Six motor leads leave a robot's elbow hood through a notch in its rim. The notch has to be closed round them against dust and splashes (IP54).

- Notch: 58 mm wide and 24 mm deep, with 2 mm radii in its two inner corners and square corners at the open side, in a cast wall 5 mm thick. A flat gasketed face closes its open side.
- Three power leads of 7 mm and three encoder leads of 5 mm. They don't move once fitted.
- The leads already carry plugs, up to 17 mm across, when this part goes on.
- The hood comes off for service, and the part should stay in it.
- One per robot, 1,000 robots a year.

Plugs of 17 mm can't pass a hole that fits a 7 mm lead, so the material must be soft enough to slit with a knife and close again round the lead. NBR rubber does that, and a flat block of it can be cut on a steel-rule die. The same die cuts the slits, one from each hole straight to the open side, so that the hood comes off the leads with the part in it. The blade takes no rubber out; the program draws each slit 0.1 mm wide only to show it.

The block is as wide and as deep as the notch, 58 × 24 mm. Its two corners at the notch's floor have the notch's 2 mm radius. The two at the open side are square, as the notch is there: a 2 mm radius would leave a gap about 0.7 mm across at each end, which lets in dust and water. It is 7 mm thick, a little more than the wall, so the whole edge of the notch bears on it and gives a face for glue.

All six leads lie in one row, 11 mm from the open side. The holes for the three 7 mm leads are 8.5 mm apart and those for the three 5 mm leads 7 mm apart, which leaves 2 to 2.5 mm of rubber between neighbours and at least 6 mm at the ends. In holes of the leads' own diameters the rubber wouldn't squeeze them, and a lead that is a little thin would leave a gap: the part wouldn't seal to IP54. So each hole is 0.5 mm smaller than its lead, 6.5 and 4.5 mm, and a lead that is 0.3 mm thin is still squeezed by 0.2 mm. The notch and the gasketed face hold the rubber in all round, so the leads also press the slits shut.

CAD program (FreeCAD, mm):

```python
"""Lead seal. The notch's open side is Y = 0 and its floor Y = -24. X is counted from the hood's own origin, so the block runs from X = -168 to -110. Z is its thickness."""

import FreeCAD as App
import Part
from FreeCAD import Vector

DECK_FACE = 4
LEAD_SEAL = (-168, -110, -24, 0, 2)
LEAD_SEAL_T = 7
LEAD_Y, LEAD_XS, LEAD_DS = -7, ((-128, -158.5), (-136.5, -151.5), (-119.5, -144.5)), (7, 5)  # power and encoder lead of each wrist motor
SQUEEZE = 0.5  # each hole is this much smaller than its lead
SLIT = 0.1  # a blade's cut, which takes no rubber out; drawn this wide to show it

LEAD_SEAL_CUT = [([(x, LEAD_Y - DECK_FACE) for x in xs], d - SQUEEZE) for xs, d in zip(zip(*LEAD_XS), LEAD_DS)]
LEAD_SLITS = [(x, y) for spots, _ in LEAD_SEAL_CUT for x, y in spots]  # from each hole out through the open side

x0, x1, y0, y1, r = LEAD_SEAL
part = Part.makeBox(x1 - x0, y1 - y0, LEAD_SEAL_T, Vector(x0, y0, 0))
corners = [e for e in part.Edges if e.BoundBox.ZLength > LEAD_SEAL_T / 2 and abs(e.CenterOfMass.y - y0) < 0.01]
part = part.makeFillet(r, corners)

for spots, d in LEAD_SEAL_CUT:
    for x, y in spots:
        part = part.cut(Part.makeCylinder(d / 2, LEAD_SEAL_T + 2, Vector(x, y, -1)))

for x, y in LEAD_SLITS:
    part = part.cut(Part.makeBox(SLIT, 1 - y, LEAD_SEAL_T + 2, Vector(x - SLIT / 2, y, -1)))

result = part
Part.show(result)
```
